On a combat robot's wheel axle a gear and a ball bearing must be held apart, turning with the shaft. The ground shaft is 19.98 mm in diameter. From the gear's outer face to the bearing's inner ring is 38.3 mm.

The axle nut clamps the whole stack with 21 kN, and that force passes through this piece. The bearing's inner ring is 27 mm outside; its shields and outer ring must not be touched. The gear has lightening holes that begin 15.2 mm from the shaft's centre. Its bore has a 0.5 mm chamfer and a keyway 6 mm wide, which reaches 12.8 mm from the centre. The robot is at its weight limit. Four pieces a year.

It is a plain ring in compression, so the question is how light it can be. Turned in 6061-T6, with a 20.1 mm bore and 26 mm outside, it has 214 mm² of section. The 21 kN clamp makes that 98 MPa, and 123 MPa at the ends, where 0.3 mm chamfers narrow the face. Against the gear, whose own chamfer and keyway leave 147 mm² of contact, it is 143 MPa. The alloy yields at about 276. It weighs 22 g; steel would weigh 64 g.

The outside stays 0.5 mm inside the inner ring's edge all round, so it cannot rub on the shields, and it bears on the gear inside its holes, on solid metal all round but for the keyway. The bore slides over the shaft with 0.12 mm of play.

The length, 38.3 mm, sets where the gear and the bearing stand. Both ends must be square to the bore, or the clamp would bend the axle.

CAD program (build123d, mm):

```python
"""Gear spacer."""

from build123d import *

PLATE = 12.7  # half inch aluminium
LEAD_IN = 0.5
INNER_Z = 119
GAP_Z = INNER_Z + PLATE
GEAR_W = 20
COLLAR_W = 4
GEAR_Z = GAP_Z + COLLAR_W
OUTER_BEARING_Z = 194
SPACER_D = 26
SPACER_BORE = 20.1
GEAR_SPACER_L = OUTER_BEARING_Z - GEAR_Z - GEAR_W


def half_section(points):
    """The section of a round piece, from (radius, z) corners."""
    with BuildSketch(Plane.XZ) as section:
        Polygon(*points, align=None)
    return section.sketch


def ring_corners(bore_d, d, length, edge=LEAD_IN):
    r0, r1 = bore_d / 2, d / 2
    return [(r0 + edge, 0), (r1 - edge, 0), (r1, edge), (r1, length - edge), (r1 - edge, length), (r0 + edge, length), (r0, length - edge), (r0, edge)]


with BuildPart() as spacer:
    revolve(half_section(ring_corners(SPACER_BORE, SPACER_D, GEAR_SPACER_L, 0.3)), Axis.Z)

result = spacer.part
```
